Design the lower front rail of a welded machine frame. The frame is 1,625 mm wide and carries a robot cell of 575 kg; half of that may come down on one upright, 735 mm from the left end. Two more uprights stand 40 mm from the ends, and all three have an 80 × 80 mm section.

Measure along the rail from its left end. Feet stand under it at 140 and 1,485, screwed into 15 mm threaded plates that are welded to its underside, and their 16 mm studs may rise 25 mm into it. On top, a shelf is screwed down at 950 and 1,350 on the centreline, and two locating pins stand at 850 and 1,470, 12 mm behind the front face. On the front, skirts and a cabinet are screwed on at 65, 675, 950, 1,255 and 1,560, all 23 mm below the centreline. All these screws and pins are M5.

The robot swings fast, so sag should stay near 1 mm. The workshop floor is washed. We need 40 a year.

The upright at 735 lies between feet 1,345 mm apart, so 2,820 N there makes 2,820 × 595 × 750 / 1,345 = 936 N m. I take 80 × 80 × 3 square tube: 43 MPa and 0.8 mm of sag. A 60 mm tube of the same wall would sag 2 mm, and its top would be narrower than the uprights.

The material is stainless 304, which needs no paint on a washed floor. The tube is sawn square to 1,625 mm, because the uprights stand on top and the side rails butt against its back.

All nine M5 threads are tapped straight into the 3 mm wall, nearly four turns each, so no nuts are needed inside a closed tube. Two 18 mm holes in the bottom wall let the foot studs rise into it. A drilling jig places every hole from the left end, and at this volume no other tooling is needed.

CAD program (CadQuery, mm):

```python
"""Front low tube. z runs along it from its left end, x points up and y to the frame's front, so the wall at BACK is its front one."""

import cadquery as cq

FRAME_W = 1625
TUBE, TUBE_WALL, TUBE_R = 80, 3, 6
FRAME_LOW = 110
FOOT_INSET = 140
PLINTH_SCREW_Z = 127
PLINTH_SCREWS_X = (65, 370, 675, 950, 1255, 1560)
SHELF_X = 1150

LOW_RAIL_Z = FRAME_LOW + TUBE / 2
CABINET_SCREWS_X, PANEL_PINS_X = (PLINTH_SCREWS_X[0], PLINTH_SCREWS_X[2]), (850, 1470)
SHELF_SCREWS_X = (SHELF_X - 200, SHELF_X + 200)
PLINTH_DROP = PLINTH_SCREW_Z - LOW_RAIL_Z


def wall_taps(wall, spots, depth, size=5):
    """Threads in one wall of a frame tube, which bear more than their A2 screws; spots are (across, along)."""
    return wall.pushPoints(spots).circle(size / 2).extrude(depth)


bore = (
    cq.Workplane("XY")
    .rect(TUBE - 2 * TUBE_WALL, TUBE - 2 * TUBE_WALL)
    .extrude(FRAME_W)
    .edges("|Z")
    .fillet(TUBE_R - TUBE_WALL)
)
tube = cq.Workplane("XY").rect(TUBE, TUBE).extrude(FRAME_W).edges("|Z").fillet(TUBE_R).cut(bore)

top_taps = wall_taps(
    cq.Workplane("YZ", origin=(TUBE / 2, 0, 0)),
    [(0, x) for x in SHELF_SCREWS_X] + [(28, x) for x in PANEL_PINS_X],
    -TUBE_WALL,
)
foot_holes = (
    cq.Workplane("YZ", origin=(-TUBE / 2, 0, 0))
    .pushPoints([(0, x) for x in (FOOT_INSET, FRAME_W - FOOT_INSET)])
    .circle(18 / 2)
    .extrude(TUBE_WALL)
)
front_taps = wall_taps(
    cq.Workplane("XZ", origin=(0, TUBE / 2, 0)),
    [(PLINTH_DROP, x) for x in (*CABINET_SCREWS_X, *PLINTH_SCREWS_X[3:])],
    TUBE_WALL,
)

result = tube.cut(top_taps).cut(foot_holes).cut(front_taps)
```
